- Carries the swivelling latch that keeps a battery in a spraying drone, and takes its pull down to the deck instead of the thin plastic roof.
- Needed: 800 a year, two a machine.
- Datum: the deck's top, at the post's centre.
- Below: an M4 screw comes up through the deck and reaches 9.5 mm above it.
- Above: a metal bezel rests on the post 172.4 mm up. It slopes by 5 degrees, falling toward the battery. The latch's M4 shoulder screw enters square to that slope, 7 mm deep.
- The battery's side is 8.7 mm from the centre; a frame beam is 32 mm away on the other side.
- Load: 130 N upward, if the machine tips over with a knock. The battery pushes on the latch 21 mm from the post's centre.
- Damp, with fertiliser about.

The load is small: 130 N on this section is about 2 MPa of straight pull. Its 21 mm lever adds at most 2.7 N m of bending, about 30 MPa at the threads, where 6061-T6 bears some 240 before it yields. The threads and the gap to the battery decide the size. A 10 mm round bar leaves at least 2.2 mm of metal round each M4 thread, the upper one being tilted, and stays 3.7 mm clear of the battery as it slides past.

I saw it from 6061-T6 bar, with the top cut at 5 degrees so the bezel lies flat on it. The upper thread is drilled square to that face; along the post's axis, the latch screw would sit crooked and the latch would bind as it turns. The lower thread is 12 mm deep and the upper one 9, so neither screw bottoms. Both are tapped in one jig, which also keeps the tilt true. Anodising deals with the damp.

The model, in FreeCAD:

```python
"""Latch post."""

import math
import FreeCAD as App
import Part
from FreeCAD import Vector

UP = (0, 0, 1)
PITCH = {3: 0.5, 4: 0.7, 5: 0.8, 6: 1, 8: 1.25, 10: 1.5, 12: 1.75, 16: 2}


def sin(angle):
    return math.sin(math.radians(angle))


def cos(angle):
    return math.cos(math.radians(angle))


def holes(d, depth, along, places, kind="drill"):
    """Rows of a hole table. kind: "drill", "ream" or "tap"; depth: of the full diameter, from the mouth."""
    return [dict(d=d, depth=depth, along=tuple(along), at=tuple(at), kind=kind) for at in places]


ARM_Z = 737
BEAM_H = 80
DECK_TOP = ARM_Z - BEAM_H / 2
ROOF_Z = 863
ROOF_SLOPE = 5
PACK_LATCH_Y = -73
LATCH_POST_D = 10
LATCH_POST_H = ROOF_Z - PACK_LATCH_Y * sin(ROOF_SLOPE) - DECK_TOP
LATCH_POST_HOLES = holes(4, 12, UP, [(0, 0, 0)], "tap") + holes(4, 9, (0, -sin(ROOF_SLOPE), -cos(ROOF_SLOPE)), [(0, 0, LATCH_POST_H)], "tap")


def drill(shape, table):
    """Cuts the holes of a table; a tapped or reamed hole has its pilot and the drill's point under it."""
    for row in table:
        r, depth = row["d"] / 2, row["depth"]
        core, extra = pilot(row)
        tool = Part.makeCylinder(r, depth + 1, Vector(0, 0, -1)).multiFuse([
            Part.makeCylinder(core / 2, depth + extra + 1, Vector(0, 0, -1)),
            Part.makeCone(core / 2, 0, 0.3 * core, Vector(0, 0, depth + extra)),
        ]).removeSplitter()
        tool.Placement = App.Placement(Vector(*row["at"]), App.Rotation(Vector(0, 0, 1), Vector(*row["along"])))
        shape = shape.cut(tool)
    return shape


def pilot(row):
    """The drill of a hole, and how much deeper it goes than the tap or reamer."""
    if row["kind"] == "tap":
        return round(row["d"] - PITCH[row["d"]], 1), 2 * PITCH[row["d"]]
    return (round(row["d"] - 0.2, 1), 1) if row["kind"] == "ream" else (row["d"], 0)


pillar = Part.makeCylinder(LATCH_POST_D / 2, LATCH_POST_H + 5)
above = Part.makeBox(2 * LATCH_POST_D, 2 * LATCH_POST_D, 20, Vector(-LATCH_POST_D, -LATCH_POST_D, 0))
above.Placement = App.Placement(Vector(0, 0, LATCH_POST_H), App.Rotation(Vector(1, 0, 0), -ROOF_SLOPE))
pillar = pillar.cut(above)
pillar = drill(pillar, LATCH_POST_HOLES)

result = pillar
Part.show(result)
```
